- Carries the lower end of a pocket computer that stands upright in a robot's chest.
- Datum: the chest floor's upper face, at the computer's middle; x across the chest, y toward the back.
- Computer: 72 x 15.2 mm in plan, 170 g, its lower edge 3.9 mm above the floor. It is pushed in from above; another part holds its top.
- A dock plug, 22 x 10 mm, comes up through the floor into the computer's lower edge and must be held in place. It stands on a beam right under the chest floor, which takes the push of the computer. Its lead, 1.4 mm thick, leaves to the front along the floor.
- The chest floor is open over 24 x 12 mm for the plug, and again from x = ±18 to ±32.
- A foam ring grips the computer from 11.4 to 17.4 mm above the floor. It is 5 mm thick, squeezed to 3.5.
- Front wall of the chest: inner face at y = -19.1, with two 2.4 mm holes at x = ±18, 7.4 mm above the floor. The rear wall is at y = +19.1.
- Falls load the computer with about 120 N in any direction: it lands at up to 3.7 m/s and stops within about 10 mm.
- 3 a year.

It takes two stepped pockets, a hole for the plug and two bosses reaching to the chest wall. For three pieces I print that in PA12 powder, which needs no mould and isn't brittle in a fall.

The lower pocket is 72.6 x 15.8 mm, 0.3 of play on each side, so the computer finds the dock plug as it goes down. Above it the pocket widens to 79 x 22.2 to hold the foam at its squeezed 3.5 mm. The foam keeps the computer from rattling. In a fall it gives way by the 0.3 mm, and then the lower pocket's walls take the blow: about 60 N, as the other half goes to the part at the computer's top. Backward that pulls each of the two screws with 30 N, or with some 65 N if the computer bears on the lower pocket's upper edge, 4 mm above them. A 6.5 mm long screw has 5 mm of thread in the plastic, which holds over 300 N (35 mm² at a cautious 10 MPa). Walls and floor are 1.5 mm.

A 22.2 x 10.2 mm opening locates the dock plug. With 0.1 mm of play on each side it doesn't hold it, so the plug is glued in; otherwise it would come up with the computer. Beside it two small feet stand on the chest floor and carry the weight.

Two 7 mm bosses bridge the 11 mm to the front wall. Each has a 1.7 mm pilot, 7 deep, for a 2.2 mm tapping screw put in from outside, so no nut has to be held inside the chest.

CAD program (OpenSCAD, mm):

```openscad
/*
Computer cradle. Stands on the chest frame's floor, and grips the computer's foot through a foam collar. z = 0 lies 33.6 mm under the floor's upper face
*/

$fn = 96;
eps = 0.01;

INCH = 25.4;
CHEST_TOP = 121;
THIN_WALL = 1.5;
TAPPING_PILOT = 1.7;

FORK_W = 1.625 * INCH;
CHEST_FLOOR = CHEST_TOP - 3.5 * INCH;
CRADLE_SCREWS = [for (x = [-18, 18]) [x, 41]];
BOSS_D = 7;
PC_W = 72;
PC_T = 15.2;
PC_Z = 37.5;
DOCK = [22, 10];
CRADLE_WALL = 1.5;
CRADLE_PLAY = 0.3;
COLLAR_Z = 45;
COLLAR_T = 6;
COLLAR_W = 5;
COLLAR_SQUEEZE = 1.5;

function around_pc(gap) = [PC_W + 2 * gap, PC_T + 2 * gap];

pocket = around_pc(CRADLE_PLAY);
recess = around_pc(COLLAR_W - COLLAR_SQUEEZE);
floor_z = CHEST_FLOOR + THIN_WALL;
top = COLLAR_Z + COLLAR_T;
front = THIN_WALL - FORK_W / 2;

module block(size, low, high) {
    translate([0, 0, low])
        linear_extrude(high - low)
            square(size, center = true);
}

module shell(size, low) {
    translate([0, 0, low])
        linear_extrude(top - low)
            offset(r = CRADLE_WALL)
                square(size, center = true);
}

// A cylinder along +y at each screw, starting at the given y
module at_screws(d, y, length) {
    for (p = CRADLE_SCREWS)
        translate([p[0], y, p[1]])
            rotate([-90, 0, 0])
                cylinder(d = d, h = length);
}

difference() {
    union() {
        shell(pocket, PC_Z - CRADLE_WALL);
        shell(recess, COLLAR_Z - CRADLE_WALL);
        block([2 * CRADLE_SCREWS[1][0] - 2, PC_T / 2], floor_z, PC_Z - CRADLE_WALL + eps);
        at_screws(BOSS_D, front, -pocket[1] / 2 - front);
    }
    block(pocket, PC_Z, top + eps);
    block(recess, COLLAR_Z, top + eps);
    block([DOCK[0] + 0.2, DOCK[1] + 0.2], floor_z - eps, PC_Z + eps);
    at_screws(TAPPING_PILOT, front - eps, 7 + eps);
}
```
